Guard rails keep slack cable from leaving a roller guide. Each rail stands on three posts that rise from a curved side plate.

Measure radii from the centre of the plate's curve, and widths from the plate's inner face, positive outward.

- Side plate: 6 mm thick, radius 384 to 426. The post stands on its inner face.
- Rail: 18 mm round, its centre at radius 522 and width 25.
- The post may reach no more than 15 mm inward of the plate's face, where the cable runs.
- The nearest roller rim passes 26.7 mm to the side of the post's centre line.
- A person or a cable may push the rail sideways with 300 N. One post must be able to take it alone.
- Wet and muddy use.
- Six per tool, in both hands: 6,000 a year.

The rail stands outside the plate and the foot inside it, so the post has to cross 30 mm sideways on its way up. One 20 degree bend in a 10 mm rod does that.

Strength is decided at the plate's edge, 96 mm below the rail's centre: 300 x 96 / 98 = 293 MPa. That is under the 355 of S355 but over the 235 of mild steel.

The foot starts at radius 395 and stays straight for 34 mm, so the rod lies flat on the plate for the 31 mm up to its edge and can be welded along both sides. The bend follows, at 60 mm to the rod's centre line, which is easy to form. The tip ends on the rail's underside, 9 mm from its centre.

With its single bend in one plane, the post fits either side of the tool when turned over, so all 6,000 are alike. Both ends are chamfered 1 mm.

CAD program (FreeCAD, mm):

```python
"""Rail post.

The origin is the centre of the foot's end, at radius 395 and 5 mm inward of the plate's inner face.
X points away from the centre of the plate's curve, Y outward to the rail's side.
"""

from math import cos, radians, sin, tan

import FreeCAD as App
import Part
from FreeCAD import Vector

HEEL_Y = 70
PLATE_T = 6
INSIDE_Y = HEEL_Y - PLATE_T  # from the tool's middle to the plate's inner face, with the roller axles tightened
RAIL_D = 18
RAIL_R = 522
RAIL_Y = 89
ROD_D, ROD_CHAMFER = 10, 1
POST_FOOT_R, POST_LEAN, POST_BEND_R = 395, 20, 60
POST_Y = INSIDE_Y - ROD_D / 2
POST_FOOT = RAIL_R - POST_FOOT_R - (RAIL_Y - POST_Y) / tan(radians(POST_LEAN))
POST_ARM = (RAIL_Y - POST_Y) / sin(radians(POST_LEAN)) - RAIL_D / 2

bend = POST_BEND_R * tan(radians(POST_LEAN / 2))  # from the knee to either end of the bend
dx, dy = cos(radians(POST_LEAN)), sin(radians(POST_LEAN))

bend_start = Vector(POST_FOOT - bend, 0, 0)
bend_middle = bend_start + Vector(
    POST_BEND_R * sin(radians(POST_LEAN / 2)),
    POST_BEND_R * (1 - cos(radians(POST_LEAN / 2))),
    0,
)
bend_end = Vector(POST_FOOT + bend * dx, bend * dy, 0)
tip = Vector(POST_FOOT + POST_ARM * dx, POST_ARM * dy, 0)

path = Part.Wire([
    Part.LineSegment(Vector(0, 0, 0), bend_start).toShape(),
    Part.Arc(bend_start, bend_middle, bend_end).toShape(),
    Part.LineSegment(bend_end, tip).toShape(),
])

profile = Part.Wire([Part.Circle(Vector(0, 0, 0), Vector(1, 0, 0), ROD_D / 2).toShape()])
post = path.makePipeShell([profile], True, False, 1)
end_edges = [e for f in post.Faces if isinstance(f.Surface, Part.Plane) for e in f.Edges]
post = post.makeChamfer(ROD_CHAMFER, end_edges)

result = post
Part.show(result)
```
